A turbo pump hangs under our coating chamber's floor, and broken samples or flakes of coating would wreck it. We need a guard over its port that still lets gas through and lifts out for scouring without tools.

Take the floor's top as z=0 on the port's axis. The port is Ø66. Round it is a seat Ø74 and 4 mm deep. A sprung roll of woven wire, 0.4 mm thick and 28 mm tall with 0.8 mm openings, will line the guard and must stay in when it is lifted. Neighbouring fittings and a swinging shutter leave a space Ø100 and 34 mm high.

It works at 1e-5 mbar beside two plasma sources, and the only load is its own weight. The pump needs about as much open area as its port has. Thirty a year.

A hood with a closed roof stops anything that falls, and gas enters from the sides. I turn it from 6061 bar, mill three windows and polish it, since coating comes off a smooth surface more easily.

The windows stand at 120°, each 58 mm wide, from z=3 to z=28, and milled through its own side only. Measured round the Ø71 bore they open about 5050 mm², against the port's 3420. The wire takes over a third of that away: 0.2 mm wire with 0.8 mm openings leaves 0.8² / 1.0² = 64%, or about 3200 mm². That is 6% under the port, about what the pump needs. Two windows 62 mm wide and 22 mm high would open 3300 mm², but only 2100 through the wire, and choke the pump at 38% short of the port. The posts between the three are still over 7 mm wide behind the wire, so the roll's seam goes behind one of them, and a whole ring of wall stays round each end of the roll.

The foot is Ø73.8 and drops 3.5 mm into the seat, so the hood can't slide but lifts straight out. A Ø78 lip carries it on the floor, and the foot hangs 0.5 mm clear of the seat's bottom.

Inside, a recess 0.4 mm deep and 28.5 mm tall takes the roll of wire. The roll springs outward into it and is held by the step at each end. The bore clears the port, and the whole hood stands 33 mm high.

The part in CadQuery (millimetres):

```python
"""Pump guard. A hood over the pump's port: wire mesh behind its windows keeps splinters and coating out."""

import cadquery as cq

GUARD_D = 76
GUARD_H = 33
GUARD_WINDOW = (58, 3, 28, 3)  # width, sill, top, corner
WINDOW_TURNS = (0, 120, 240)
GUARD_LIP = (78, 1)
GUARD_BORE, GUARD_SEAT, GUARD_SEAT_H, HOOD_ROOF = 71, 74, 4, 3
MESH_T = 0.4


def turned(*profile):
    """Revolves a profile of (diameter, z) about z."""
    points = [(d / 2, z) for d, z in profile]
    return cq.Workplane("XZ").polyline(points).close().revolve(360, (0, 0, 0), (0, 1, 0))


def hood_window(width, sill, top, corner):
    """From the axis out through one side only."""
    return (
        cq.Workplane("XY", origin=(0, 0, (sill + top) / 2))
        .box(width, GUARD_D, top - sill, centered=(True, False, True))
        .edges("|Y")
        .fillet(corner)
    )


GUARD_MESH = (GUARD_BORE, 1, GUARD_H - HOOD_ROOF - 0.5)  # bore, lower and upper edge


def mesh_band(bore, low, high):
    return (
        cq.Workplane("XY", origin=(0, 0, low))
        .circle(bore / 2 + MESH_T)
        .circle(bore / 2)
        .extrude(high - low)
    )


spigot, foot, (lip, lip_h) = GUARD_SEAT - 0.2, 0.5 - GUARD_SEAT_H, GUARD_LIP
guard = (
    turned((GUARD_BORE, foot), (spigot, foot), (spigot, 0), (lip, 0), (lip, lip_h), (GUARD_D, lip_h), (GUARD_D, GUARD_H - 0.5),
           (GUARD_D - 1, GUARD_H), (0, GUARD_H), (0, GUARD_H - HOOD_ROOF), (GUARD_BORE, GUARD_H - HOOD_ROOF))
    .cut(mesh_band(*GUARD_MESH))
)
for turn in WINDOW_TURNS:
    guard = guard.cut(hood_window(*GUARD_WINDOW).rotate((0, 0, 0), (0, 0, 1), turn))

result = guard
```
